- Job: one of two arms that carry a track beam beside the frame of a 273 kg tracked mower.
- Datum: outer face of the frame plate (mild steel, 12 mm).
- The beam's side plate (mild steel, 5 mm) stands parallel to it, 58 mm out. Behind that plate a 50 mm square tube runs lengthwise at the arm's height.
- Landing areas: 70 mm wide on the frame plate's foot, at least 55 mm high on the side plate.
- Worst load: the track's 1.34 kN rests on its front wheel, 538 mm ahead of the front arm. With 245 mm between arms, that arm takes 4.3 kN upward, acting 88 mm out from the datum.
- The joint is permanent and lies in mud and spray.
- Needed: 1,200 a year.

The arm is short and heavily loaded, and it joins two mild steel plates for good. That suggests a piece of welded structural tube, sawn square at both ends: no machining, and a weld all round.

I use 50 × 50 × 4 mm S235. Its height matches the lengthwise tube behind the side plate, so top and bottom walls push against walls and not against bare 5 mm plate. It also leaves 2 to 3 mm of ledge for the weld within the 55 mm landing.

At the frame plate the moment is 4.3 kN × 88 mm = 378 N·m. With the 9.5 cm³ section modulus of cold-formed tube that is 40 MPa, which leaves room for shocks and for the weld.

The length is 58 mm, the gap itself. Powder coating follows after the frame is welded.

CAD program (build123d, mm):

```python
"""Outrigger. Drawn along x, with the frame plate's outer face at x = 0; on the mower it points out sideways, not aft."""

from math import radians, tan
from build123d import *

TRACK_Y = 520
BEAM = 50
BEAM_PLATE_T = 5
CHASSIS_Y = 420
CHASSIS_T = 12
AFT = (1, 0, 0)


def tube_section(w, h, wall):
    """Hollow section across x. Its outer corners are drawn at 5 mm; EN 10219 tube with a 4 mm wall has about 8."""
    with BuildSketch(Plane.YZ) as sketch:
        RectangleRounded(w, h, wall + 1)
        RectangleRounded(w - 2 * wall, h - 2 * wall, 1, mode=Mode.SUBTRACT)
    return sketch.sketch


w = BEAM
h = BEAM
wall = 4
length = TRACK_Y - BEAM / 2 - BEAM_PLATE_T - CHASSIS_Y - CHASSIS_T
mitre = 0

with BuildPart() as piece:
    extrude(tube_section(w, h, wall), length + (h if mitre else 0), dir=AFT)
    if mitre:
        split(bisect_by=Plane((length, 0, 0), z_dir=(1, 0, -tan(radians(mitre)))), keep=Keep.BOTTOM)

result = piece.part
```
